150 right hips a year need a front cover over the drive that swings the leg sideways, to shed spray and protect a cable plug. From the middle of that drive, with x toward the pelvis and rising 10°, parallel to the axis on which the leg swings forward, y backward and z up, square to both, the drive is 90 mm across its flange, ends at y -33 and carries the plug out to y -41.2; the bracket has screw holes at x 39, z 32 and x 41.5, z -26.5, with its front face at y -11. The cover turns with the hip against the pelvis, whose round edge of radius 46 mm stands at x 53.4 about an axis at z 9, the leg's sleeve moves round it at radius 51 mm, a back cover joins at y 1, and a flat dark trim ring, 69 mm outside and 49 inside, goes on its front.

The shape is a barrel with a side neck, wanted 150 times a year for this side alone. A mould wouldn't pay, so it is sintered PA12, painted, with a 2 mm wall.

The barrel's radius is 50 mm: 3 mm of air round the drive's flange inside, and 1 mm to the leg's sleeve outside. Its front stands at y -45, which leaves 1.8 mm over the plug, and has a 14 mm round edge. The neck widens to the pelvis's round edge and stops 0.8 mm before it, so the hip can turn.

A groove 0.8 mm deep, 0.15 mm wider than the trim ring on either side, centres the ring for gluing.

At the back edge a lip 2 mm long laps into the other half and keeps the seam flush. Two 5.8 mm bosses stand on the bracket, with 2.3 mm pilot holes for 2.9 mm thread-forming screws from behind, so the front shows none.

CAD program (build123d, mm):

```python
"""Right hip cover front."""

import math
from bisect import bisect
from dataclasses import dataclass
from functools import cache
from itertools import accumulate
from build123d import *

HIP_OUT, HIP_DROP = 53, 9  # from the middle of the seam between pelvis and hip to the roll axis, which is this drive's: outward, down
WALL = 2  # covers
SPLIT = 1  # front and back halves meet just behind the widest line
DRAFT, SKIN_DRAFT = (math.tan(math.radians(a)) for a in (0.6, 1))  # of bosses and flat walls; of moulded skins
RUN = 1
HIP_NECK_ROWS = [(-52.6, -46, 31.5, -37, 55, (2.2, 2.2), 9), (-40, -42, 31, -36, 53, (2.3, 2.3), 8), (-25, -38, 30.5, -34, 51, (2.5, 2.5), 7), (2, -28, 28, -30, 47, (2.7, 2.7), 6)]  # outward, from the roll axis
HIP_BARREL = (50, -45, 31.5, 14)  # radius, front, back, edge radius
HIP_RING = (69, 49)
X, Y, Z = Vector(1, 0, 0), Vector(0, 1, 0), Vector(0, 0, 1)
FAR = 1500


def section(x, y0, y1, z0, z1, n, mid, draft=0.0):
    """The outline across X at x: y0 to y1 wide at height mid, z0 to z1 high. n: 2 an ellipse, 3 full, 6 nearly square; (above, below) if they differ."""
    y, half, edges = (y0 + y1) / 2, (y1 - y0) / 2, []
    for high, power in zip((z1 - mid, z0 - mid), n if isinstance(n, tuple) else (n, n)):
        turns = [k * math.pi / 200 for k in range(201)]
        rise = [abs(math.sin(t)) ** (2 / power) if 0 < k < 200 else 0 for k, t in enumerate(turns)]
        fine = [(x, y + (half - draft * abs(high) * r) * math.copysign(abs(math.cos(t)) ** (2 / power), math.cos(t)), mid + high * r) for t, r in zip(turns, rise)]
        run = [0, *accumulate(math.dist(a, b) for a, b in zip(fine, fine[1:]))]
        spots = [(bisect(run, s := run[-1] * k / 12) - 1, s) for k in range(1, 12)]
        points = [fine[0], *(tuple(a + (b - a) * (s - run[i]) / (run[i + 1] - run[i]) for a, b in zip(fine[i], fine[i + 1])) for i, s in spots), fine[-1]]
        ways = [Vector(0, -draft * abs(high), way * high).normalized() * (run[-1] / 12) for way in (1, -1)]
        edges.append(Edge.make_spline([Vector(p) for p in points], ways, parameters=list(range(13)), scale=False))
    return Wire(edges)


def domed(row, depth):
    """Rows that close an end over depth."""
    x, y0, y1, z0, z1, n, mid = row
    y = (y0 + y1) / 2
    return [(x + depth * (1 - math.sqrt(1 - f * f)), y + (y0 - y) * f, y + (y1 - y) * f, mid + (z0 - mid) * f, mid + (z1 - mid) * f, n, mid)
            for f in (0.12, 0.2, 0.3, 0.4, 0.5, 0.6, 0.7, 0.8, 0.87, 0.93, 0.97, 0.99, 1)]


def stepped(table, count=None):
    """Rows at even steps, on curves that pass through the given ones and never overshoot them."""
    steps = [math.hypot(b[0] - a[0], max(abs(v - u) for u, v in zip(a[1:5], b[1:5]))) for a, b in zip(table, table[1:])]
    rates = [[(v - u) / h for u, v in zip(a, b)] for a, b, h in zip(table, table[1:], steps)]
    slopes = [rates[0], *([2 * p * q / (p + q) if p * q > 0 else 0 for p, q in zip(a, b)] for a, b in zip(rates, rates[1:])), rates[-1]]
    out, count = [], count or min(max(round(sum(steps) / 20), 2 * len(table)), 44)
    for i in range(count):
        s, k = i * sum(steps) / (count - 1), 0
        while k < len(steps) - 1 and s > steps[k]:
            s, k = s - steps[k], k + 1
        t, h = s / steps[k], steps[k]
        out.append([(1 + 2 * t) * (1 - t) ** 2 * a + t * (1 - t) ** 2 * h * p + t * t * (3 - 2 * t) * b + t * t * (t - 1) * h * q for a, b, p, q in zip(table[k], table[k + 1], slopes[k], slopes[k + 1])])
    return out


def even(rows):
    return [(*r[:5], (r[5], r[6]), r[7]) for r in stepped([(*r[:5], *(r[5] if isinstance(r[5], tuple) else (r[5], r[5])), r[6]) for r in rows])]


def body(rows, wall=0.0, shut=(False, False), dome=0, at=Plane.XY, draft=0.0):
    """A smooth solid along X through rows (x, y0, y1, z0, z1, n, mid). With wall: the room inside, which runs past each end that isn't shut. dome closes the last end round."""
    rows = [(*r[:6], r[6] if len(r) > 6 else (r[3] + r[4]) / 2) for r in rows]
    if dome:
        rows = rows[:-1] + domed(rows[-1], -dome)[::-1]
    rows = even(rows)
    if wall:
        inner = []
        for k, r in enumerate(rows):
            a, b = rows[max(k - 1, 0)], rows[min(k + 1, len(rows) - 1)]
            flare = [(b[i] - a[i]) * (-1 if i % 2 else 1) / (b[0] - a[0]) for i in range(1, 5)]
            mean = sum(flare) / 4
            along = wall * mean / math.hypot(1, mean)  # on a steep flank the room's section lies further in along X
            inner.append((r[0] + along, *(r[i] + (wall * math.hypot(1, f) - along * f) * (1 if i % 2 else -1) for i, f in zip(range(1, 5), flare)), *r[5:]))
        first, last = rows[0][0] + (wall if shut[0] else -1), rows[-1][0] - (wall if shut[1] else -1)
        inner = [r for k, r in enumerate(inner) if k in (0, len(rows) - 1) or first + 0.02 < r[0] < last - 0.02 or dome and k > 1]
        inner[0] = (first, *inner[0][1:])
        if not dome:
            inner[-1] = (last, *inner[-1][1:])
        rows = inner
    return Solid.make_loft([at * section(*r, draft) for r in rows])


def rod(start, end, d):
    start, end = Vector(start), Vector(end)
    return Solid.make_cylinder(d / 2, (end - start).length, Plane(start, z_dir=end - start))


def post(start, along, d, length=130):
    """A boss, or the pin of a hole, that widens by the draft."""
    return Solid.make_cone(d / 2, d / 2 + length * DRAFT, length, Plane(start, z_dir=along))


def block(x0, x1, y0, y1, z0, z1):
    return Solid.make_box(abs(x1 - x0), abs(y1 - y0), abs(z1 - z0), Plane((min(x0, x1), min(y0, y1), min(z0, z1))))


def outline(points):
    """A flat face through points (u, v) or (u, v, corner radius)."""
    with BuildSketch() as sketch:
        Polygon(*[p[:2] for p in points], align=None)
        for p in points:
            if len(p) > 2 and p[2]:
                fillet(sketch.vertices().sort_by_distance((p[0], p[1], 0))[0], p[2])
    face = sketch.sketch.face()
    return face if face.normal_at().Z > 0 else -face


def turned(points, axis=Z, centre=(0, 0, 0)):
    """A round solid from its half section (radius, place along the axis[, corner radius])."""
    solid = Solid.revolve(Plane.XZ * outline(points), 360, Axis.Z)
    return solid.moved(Plane(centre, z_dir=axis).location)


def barrel(size, wall=0.0, round_end=-1, shut=True, centre=(0, 0, 0)):
    """A barrel along Y, rounded at one end; with wall, its room, which runs out at the other end unless that is shut."""
    r, front, back, edge = size
    tip, base = (front, back) if round_end < 0 else (back, front)
    base += round_end * (wall if shut else -wall)
    return turned([(0, base), (r - wall, base), (r - wall, tip - round_end * wall, edge - wall), (0, tip - round_end * wall)], Y, centre)


def joined(*solids):
    return solids[0].fuse(*solids[1:])


@cache
def hip_skin(wall=0.0):
    return joined(barrel(HIP_BARREL, wall), body(HIP_NECK_ROWS, wall, (False, True)))


TAPPING_HEAD = {2.2: (4.2, 1.8), 2.9: (5.5, 2.4)}


def facing(at, z_dir, x_dir=None):
    return Plane(at, z_dir=z_dir).location if x_dir is None else Plane(at, x_dir=x_dir, z_dir=z_dir).location


def tube(outer, inner, z0, z1):
    return turned([(inner / 2, z0), (outer / 2, z0), (outer / 2, z1), (inner / 2, z1)])


BOARD_T = 1.6
CAP_DEPTH = 4.8


@dataclass(frozen=True)
class Drive:
    """One size of joint drive. Its origin is the middle of the output face, Z points out, and places along it are depths below that face."""
    name: str
    can: float
    flange: float
    flange_t: float
    ring_w: float  # of the link's ring behind the flange, which lies round the drive's middle
    screw: float
    mount_angles: tuple
    out_circle: float
    out_angles: tuple
    pilot: tuple  # diameter, height
    dowel: tuple  # through the output flange, from the carrier into the link: diameter, length, height over the face
    dowel_angles: tuple
    dogs: int  # on the back of the reducer's ring; they key it to the housing
    cap_screws: int
    nut_t: float
    bearing: tuple  # crossed rollers: bore, outside, width
    gears: float  # length of the reducer
    plate: float  # where the carrier's plate ends
    motor: tuple  # outside, stack, end winding, stator bore, rotor bore
    ball: tuple  # rotor bearings: bore, outside, width
    tube: tuple  # cable tube: outside, wall
    leads: tuple  # the block in which the bus leads leave the board: radius of its middle, radial length, width, height
    screws: tuple  # lengths: flange, cap
    ratio: float
    rating: tuple  # N m rated and peak, degrees a second

    bearing_end = property(lambda s: s.nut_t + s.bearing[2])
    out_t = property(lambda s: s.nut_t + round(0.4 * s.bearing[2]))
    gear_end = property(lambda s: s.bearing_end + s.gears)
    rib = property(lambda s: s.gear_end + 2)
    stator = property(lambda s: s.rib + 1.5 + s.motor[2])
    motor_end = property(lambda s: s.stator + s.motor[1] + s.motor[2])
    rotor = property(lambda s: (s.stator - s.motor[2] + 3, s.motor_end - 3))
    hub_end = property(lambda s: s.motor_end - 1.6)
    ball_end = property(lambda s: s.hub_end - 3 - s.ball[2] / 2)
    board = property(lambda s: s.motor_end + 1.1)
    length = property(lambda s: round(s.board + BOARD_T + CAP_DEPTH, 1))
    seat = property(lambda s: (s.length - s.ring_w) / 2)
    mount_r = property(lambda s: (s.can + s.flange) / 4 + (0.25 if s.screw > 3 else 0))
    nut_thread = property(lambda s: s.bearing[1] + 1)
    seal = property(lambda s: (s.bearing[0] + s.bearing[2] / 2 + 1, s.bearing[1] - s.bearing[2] / 2 - 1.5))
    cap_d = property(lambda s: min(s.motor[0] + 2, s.can - 2.4))  # the board lies on the ledge between this and the stator's bore
    foot_r = property(lambda s: s.out_circle / 2 + 1.75 * s.screw)
    dog_angles = property(lambda s: range(0, 360, 360 // s.dogs))
    gap_r = property(lambda s: min(s.bearing[1], s.motor[0]) / 2 - 0.05)  # the gaps for the dogs stop short of both seats
    cap_angles = property(lambda s: range(180 // s.cap_screws, 360, 360 // s.cap_screws))


LARGE = Drive("Large", 75, 90, 4, 22, 4, (30, 90, 150, 210, 270, 330), 40, (60, 90, 120, 240, 270, 300), (18, 2.5), (4, 16, 4), (0, 180), 12, 6, 4, (50, 66, 8), 16, 13.5,
              (70, 18, 4.5, 51, 40), (15, 24, 5), (7.938, 0.5), (24, 10, 14, 6), (12, 5), 36, (40, 113, 600))
CORNER = 3.5


@dataclass(frozen=True)
class Bracket:
    """A foot on one drive's output, and a ring square to it that holds the next drive. The origin is the ring's middle, its axis Y; the foot looks toward -X."""
    lower: Drive
    upper: Drive
    out: float
    rise: float
    foot_t: float
    corners: tuple  # of the plate
    cover_screws: tuple
    window: tuple  # behind the pilot, by which the lead's plug comes out: length, height

    below = property(lambda b: facing((-b.out, 0, b.rise), X, Z))


HIP_BRACKET = Bracket(LARGE, LARGE, HIP_OUT, HIP_DROP, 7.5, ((-45.5, 38, 1), (-45.5, -29.5, 2), (-36, -29.5, CORNER)), ((-39, 32), (-41.5, -26.5)), (14, 9))
TAPPING_LENGTHS = (9.5, 13, 16, 19, 22, 25, 32, 38, 45, 50)


@dataclass(frozen=True)
class Tie:
    """A thread-forming screw from behind: through the back half and the link, into a boss of the front half."""
    x: float
    z: float
    front: float
    back: float
    d: float = 2.9
    spare: float = 1.5  # the pilot hole's depth beyond the tip

    bite = property(lambda t: round(2.3 * t.d, 1))
    length = property(lambda t: next(n for n in TAPPING_LENGTHS if n >= t.back - t.front + t.bite + 2))
    head = property(lambda t: facing((t.x, t.front - t.bite + t.length, t.z), Y))
    head_d = property(lambda t: TAPPING_HEAD[t.d][0])
    screw = property(lambda t: f"TAPPING {t.d}x{t.length}")

    def tower(self):
        return post((self.x, self.back, self.z), Y, self.head_d + 2.5)

    def well(self):
        seat, shank, head = self.head.position.Y, self.d / 2 + 0.2, self.head_d / 2 + 0.25
        return turned([(0, self.back), (shank, self.back), (shank, seat), (head, seat), (head + 120 * DRAFT, seat + 120), (0, seat + 120)], Y, (self.x, 0, self.z))

    def pilot(self):
        return rod((self.x, self.front, self.z), (self.x, self.front - self.bite - self.spare, self.z), round(0.78 * self.d, 1))

    def bosses(self):
        return [post((self.x, self.front, self.z), -Y, 2 * self.d), self.tower()]

    def holes(self):
        return [self.pilot(), self.well()]


def ties(spots, front, back, d=2.9):
    return [Tie(x, z, front, back, d) for x, z in spots]


def shell(skin, fixings, cuts=(), pads=()):
    """A body less its room, with the bosses of its screws standing in the room."""
    with BuildPart() as room:
        add(skin(WALL))
        add([*(boss for fixing in fixings for boss in fixing.bosses()), *pads], mode=Mode.SUBTRACT)
    with BuildPart() as part:
        add(skin())
        add(room.part, mode=Mode.SUBTRACT)
        for cut in cuts:
            add(cut, mode=Mode.SUBTRACT)
        add([hole for fixing in fixings for hole in fixing.holes()], mode=Mode.SUBTRACT)
    return part.part


def part_of(whole, *boxes, side=1):
    """What lies of a shell within the boxes; side -1 gives its mirror image."""
    with BuildPart() as part:
        add(whole)
        for box in boxes:
            add(box, mode=Mode.INTERSECT)
        if side < 0:
            mirror(about=Plane.YZ, mode=Mode.REPLACE)
    return part.part


def front_of(y=SPLIT):
    return block(-FAR, FAR, -FAR, y, -FAR, FAR)


def back_of(y=SPLIT):
    return block(-FAR, FAR, y, FAR, -FAR, FAR)


LIP, LIP_PLAY = 2, 0.2  # where two halves lap
FORE = -1


def lapped(skin, end, carrier=FORE, y=SPLIT):
    """What belongs to the half at one end. The carrier's rim has a lip, which lies in a rebate of the other's and keeps the seam flush."""
    box, play = front_of(y) if end == FORE else back_of(y), LIP_PLAY * (end != carrier)
    lip = skin((WALL + LIP_PLAY) / 2 - play) & block(-FAR, FAR, y + carrier, y - carrier * (LIP + play), -FAR, FAR)
    return box + lip if end == carrier else box - lip


RING_SEAT = 0.8


def ring_groove(ring, front):
    return tube(ring[0] + 0.3, ring[1] - 0.3, front - 1, front + RING_SEAT).moved(facing((0, 0, 0), Y))


HIP_TIES = ties(HIP_BRACKET.cover_screws, -LARGE.ring_w / 2, LARGE.ring_w / 2)


@cache
def hip_shell():
    return shell(hip_skin, HIP_TIES, [rod((0, 0, 0), (0, 60, 0), LARGE.can + 2 * RUN), ring_groove(HIP_RING, HIP_BARREL[1])])


result = part_of(hip_shell(), lapped(hip_skin, FORE), side=-1)
```
